We need 2,000 levers a year for the inner end of the handle's hub in an indoor busway breaker plug, a 14 mm square, rounded at 17.9 mm, that stands 12° front-down at OFF and turns 36° up to ON. Measured from the hub's axis, the lever pushes a rocking fork from 18 mm in front to 40 mm behind, between cheeks 21.5 mm apart that hang from a roof 102 mm up down to 79 mm; at ON it also holds the cover's hook, a 2.5 mm plate level with the axis, whose barb lies 20.5 to 30 mm in front, and at OFF it frees it. With the cover open, a lug 49.5 to 52 mm behind and 11 mm below must stop it early in its turn, against 150 N on the handle at 142 mm (21.3 Nm); with the cover shut, that lug stands back at 57.5 mm.

All three contacts can lie in one plane, so the crank is a flat 3 mm plate of S355, laser-cut and zinc plated, without a bend.

The fork's travel sets the long arm. At 95 mm, leaning 11° forward at OFF and 25° back at ON, it moves 95 x (sin 11 + sin 25) = 58 mm. The 20 mm round tongue has 1.5 mm of play, because the cheeks rock across it. It is cut off at a radius of 100.5 mm; a full round would reach 105 and strike the roof.

A curved catch, 32 to 42 mm from the axis, passes in front of the barb with 2 mm to spare. At OFF its tip stands 8° below the hook's level, so the cover is free.

The tail reaches 55 mm back. Its corner clears the withdrawn lug by 3 mm, and the advanced lug lies fully under it. There it takes 21,300 / 52 = 410 N, and its 15 mm width sees 410 x 37 / 112 = 135 MPa, well under the yield of 355.

CAD program (build123d, mm):

```python
"""Crank at OFF, x back and y up from the hub's axis. The tongue drives the fork, the curved catch holds the cover's hook, the tail meets the lug."""

from math import cos, radians, sin
from build123d import *

HEAVY = 3
PLAY = 0.2
OFF_ANGLE = 12
THROW = 36
HUB_D = 18
SQUARE = 14
CRANK_R, CRANK_OFF, CRANK_BOSS, CRANK_TONGUE, CRANK_TIP = 95, 11, 17, 20, 5.5
CRANK_TAIL = 55
TAIL_W = 15
CATCH_R, CATCH_W, CATCH_TIP = 32, 10, 188


def polar(length, angle, start=(0, 0)):
    return start[0] + length * cos(radians(angle)), start[1] + length * sin(radians(angle))


def hub_square(play):
    with BuildSketch(mode=Mode.PRIVATE) as square:
        Rectangle(SQUARE + play, SQUARE + play)
        Circle((HUB_D + play) / 2, mode=Mode.INTERSECT)
    return square.sketch


def tongue_lever(length, d):
    """A lever from the hub to a round tongue."""
    with BuildSketch(mode=Mode.PRIVATE) as lever:
        Circle(CRANK_BOSS)
        Polygon((0, -13), (length, -5), (length, 5), (0, 13), align=None)
        with Locations((length, 0)):
            Circle(d / 2)
    return lever.sketch


root, far = CATCH_TIP + THROW + 4, 2 * CATCH_R
with BuildPart() as crank:
    with BuildSketch():
        Polygon((0, 0), polar(far, CATCH_TIP), polar(far, root), align=None)
        Circle(CATCH_R, mode=Mode.SUBTRACT)
        Polygon((0, 0), polar(far, root), polar(far, root + 20), polar(CRANK_BOSS, 270), align=None)
        Circle(CATCH_R + CATCH_W, mode=Mode.INTERSECT)
        add(tongue_lever(CRANK_R, CRANK_TONGUE), rotation=90 + CRANK_OFF)
        Circle(CRANK_R + CRANK_TIP, mode=Mode.INTERSECT)
        Rectangle(CRANK_TAIL, TAIL_W, align=(Align.MIN, Align.CENTER))
        add(hub_square(PLAY), rotation=OFF_ANGLE, mode=Mode.SUBTRACT)
    extrude(amount=HEAVY)

result = crank.part
```
